A graduated drum moves 10 mm in and out over this fixed part, which must show its position to two turns and give the line that the drum is read against. Heights are from the case's outer face, on the drum's axis.

- Case: two 3.4 mm holes, opposite each other at 15 mm radius. Their M3 screws reach 5.5 mm out of the face.
- Barrel: a 16 mm collar up to 2 mm, then an M14 x 1 thread up to 8.4 mm. This part holds it, with thread lock, since the torque at the drum's inner stop acts to unscrew it.
- Nut on the barrel: a 17 mm head from 8.4 to 13 mm, adjusted from above.
- Drum: 50 mm bore. Its edge travels from 4.7 to 14.7 mm at 0.25 mm a turn. Its web comes down to 15.5 mm, and its 10 mm hub to 13 mm.
- Torque against an end stop: 0.55 N m.
- Read from one side, square to the screws. Handled daily indoors.
- 600 a year.

Reading and holding meet in one turned piece of 6061-T6 aluminium, engraved and then anodised gloss black, with white paint in its lines.

The outside is 49.5 mm, which leaves 0.25 mm all round inside the drum. The height is 15 mm: the last mark is at 14.7 mm, and the drum's web still clears the top by 0.5 mm.

The middle is threaded M14 x 1 for the barrel, with a 16.1 mm counterbore 2 mm deep for its collar. A 17.5 mm recess from the top clears the nut's head and leaves its adjusting screw in reach. Two M3 threads, 6.5 mm deep, take the case screws. At 30 mm apart they see 18 N each from 0.55 N m.

The scale has a mark every 0.5 mm, or two turns. Each is a straight V cut across the round, so its depth sets its length: 0.08 mm gives 4 mm, and 0.16 mm gives 5.6 mm. A V line along the sleeve is the drum's index.

White paint is wiped into the scale and the index after anodising, before the drum goes on. Without it these lines, only 0.09 to 0.23 mm wide, would be as black as the sleeve round them, and would miss their purpose.

CAD program (build123d, mm):

```python
"""Sleeve. Carries the index line and the turns scale on +y, filled with white paint after anodising."""

from dataclasses import dataclass
from math import radians, tan
from build123d import *

PZ = (0, 0, 1)
NZ = (0, 0, -1)
SIDES = (-1, 1)
ON_FACE = (Align.CENTER, Align.CENTER, Align.MIN)
PITCH = {1.6: 0.35, 2: 0.4, 2.5: 0.45, 3: 0.5}  # ISO metric coarse
DRILL_POINT = 140
EDGE = 0.3  # broken edges and lead-ins


@dataclass(frozen=True)
class Bore:
    """A hole that starts at a point and runs into the piece."""

    at: tuple
    into: tuple
    d: float
    depth: float
    pitch: float = 0  # tapped
    blind: bool = False  # ends in the drill's point
    floor: bool = False  # ends on a flat floor or step
    reamed: bool = False
    sink: float = 0  # diameter of a 90 degree countersink
    counterbore: tuple = (0, 0)  # diameter, depth
    lead: float = 0  # chamfer at the mouth
    point: float = DRILL_POINT

    @property
    def core(self):
        return round(self.d - self.pitch, 2)

    @property
    def drilled(self):
        """Depth of the drill's full diameter."""
        return self.depth + 1.6 * self.pitch * self.blind

    @property
    def cones(self):
        """Diameter and depth of each 90 degree cone."""
        mouth = (self.counterbore[0] or self.d) + 2 * self.lead
        return [cone for cone, has in (((self.sink, self.counterbore[1]), self.sink), ((round(mouth, 2), 0), self.lead)) if has]

    @property
    def seat(self):
        """Where a screw's head bears."""
        return Plane(Vector(self.at) + Vector(self.into) * self.counterbore[1], z_dir=-Vector(self.into)).location


def tapped(at, into, d, depth, pitch=None, **more):
    return Bore(at, into, d, depth, pitch or PITCH[d], **{"blind": True, **more})


def tapped_through(at, into, d, depth, pitch=None, **more):
    return Bore(at, into, d, depth, pitch or PITCH[d], **more)


def point_length(d, angle=DRILL_POINT):
    return d / 2 / tan(radians(angle / 2))


def drill(bores):
    for bore in bores:
        with Locations(Plane(bore.at, z_dir=bore.into)):
            Cylinder(bore.d / 2, bore.depth, align=ON_FACE, mode=Mode.SUBTRACT)
            if bore.counterbore[0]:
                Cylinder(bore.counterbore[0] / 2, bore.counterbore[1], align=ON_FACE, mode=Mode.SUBTRACT)
            for d, depth in bore.cones:
                with Locations((0, 0, depth)):
                    Cone(d / 2, 0, d / 2, align=ON_FACE, mode=Mode.SUBTRACT)
            if bore.blind:
                Cylinder(bore.core / 2, bore.drilled, align=ON_FACE, mode=Mode.SUBTRACT)
                with Locations((0, 0, bore.drilled)):
                    Cone(bore.core / 2, 0, point_length(bore.core, bore.point), align=ON_FACE, mode=Mode.SUBTRACT)


def outline(plane, points):
    """A sketch through the corners (u, v); a third number rounds that corner."""
    with BuildSketch() as flat:
        Polygon(*[p[:2] for p in points], align=None)
        for u, v, radius in (p for p in points if len(p) == 3):
            fillet(flat.vertices().sort_by_distance((u, v, 0))[0], radius)
    return plane * flat.sketch


def prism(plane, points, length, mode=Mode.ADD):
    extrude(outline(plane, points), length, dir=plane.z_dir, mode=mode)


def turned(profile, mode=Mode.ADD):
    """A round body about z, from its (diameter, z) corners."""
    corners = [(0, profile[0][1]), *[(d / 2, z) for d, z in profile if d], (0, profile[-1][1])]
    revolve(outline(Plane.XZ, corners), Axis.Z, mode=mode)


def band(d, z0, z1, low=EDGE, high=EDGE):
    """Profile corners of one diameter, with a chamfer at each end that has one."""
    return [*([(d - 2 * low, z0), (d, z0 + low)] if low else [(d, z0)]), *([(d, z1 - high), (d - 2 * high, z1)] if high else [(d, z1)])]


@dataclass(frozen=True)
class Stud:
    """An outside thread along z from a shoulder to its tip, with a relief at the shoulder."""

    d: float
    pitch: float
    shoulder: float
    tip: float

    @property
    def relief(self):
        return max(2 * self.pitch, 1)

    @property
    def root(self):
        return round(self.d - 1.3 * self.pitch, 1)

    @property
    def start(self):
        return self.shoulder + (self.relief if self.tip > self.shoulder else -self.relief)

    @property
    def profile(self):
        lead = (self.d - self.root) / 2
        if self.tip > self.shoulder:
            return band(self.root, self.shoulder, self.start, 0, 0) + band(self.d, self.start, self.tip, 0, lead)
        return band(self.d, self.tip, self.start, lead, 0) + band(self.root, self.start, self.shoulder, 0, 0)


def plane_x(x):
    """Sketch coordinates are (y, z); it extrudes toward +x."""
    return Plane.YZ.offset(x)


def plane_z(z):
    return Plane.XY.offset(z)


FINE_TRAVEL = 10
STROKE = FINE_TRAVEL / 2  # each way from the middle
BARREL_HOLE = 16.1
SLEEVE_SCREW_AT = 15
SLEEVE_D, SLEEVE_H = 49.5, 15
DRUM_EDGE = 9.7
HUB_D = 10
HUB_END = 18
SCALE_STEP, SCALE_VEE, SCALE_DEPTHS = 0.5, 60, (0.08, 0.16)  # a tick at every second turn; short and long
BUSH_TOP = HUB_END - STROKE
BUSH_HEAD_D = 17
BUSH_HEAD_T = 4.6
BARREL_STUD = Stud(14, 1, 2, BUSH_TOP - BUSH_HEAD_T)
RECESS_D, RECESS_FLOOR = BUSH_HEAD_D + 0.5, BARREL_STUD.tip - EDGE
SLEEVE_PROFILE = band(SLEEVE_D, 0, SLEEVE_H)
SLEEVE_BORE = tapped_through((0, 0, 0), PZ, BARREL_STUD.d, RECESS_FLOOR, BARREL_STUD.pitch, counterbore=(BARREL_HOLE, BARREL_STUD.shoulder), lead=EDGE)
SLEEVE_RECESS = Bore((0, 0, SLEEVE_H), NZ, RECESS_D, SLEEVE_H - RECESS_FLOOR, floor=True, lead=EDGE)
SLEEVE_HOLES = [tapped((side * SLEEVE_SCREW_AT, 0, 0), PZ, 3, 6.5) for side in SIDES]
SCALE_TICKS = [(DRUM_EDGE - STROKE + k * SCALE_STEP, SCALE_DEPTHS[k % 2 == 0]) for k in range(round(FINE_TRAVEL / SCALE_STEP) + 1)]
INDEX_DEPTH = 0.2


def vee(u, v, angle, rise=1):
    """A V groove's section with its apex at (u, v), open toward +v."""
    half = rise * tan(radians(angle / 2))
    return [(u, v), (u + half, v + rise), (u - half, v + rise)]


top = SLEEVE_D / 2
with BuildPart() as part:
    turned(SLEEVE_PROFILE)
    drill([SLEEVE_BORE, SLEEVE_RECESS, *SLEEVE_HOLES])
    prism(plane_z(0), vee(0, top - INDEX_DEPTH, SCALE_VEE, EDGE), SLEEVE_H, Mode.SUBTRACT)
    for z, depth in SCALE_TICKS:
        prism(plane_x(-HUB_D / 2), [(y, u) for u, y in vee(z, top - depth, SCALE_VEE, EDGE)], HUB_D, Mode.SUBTRACT)

result = part.part
```
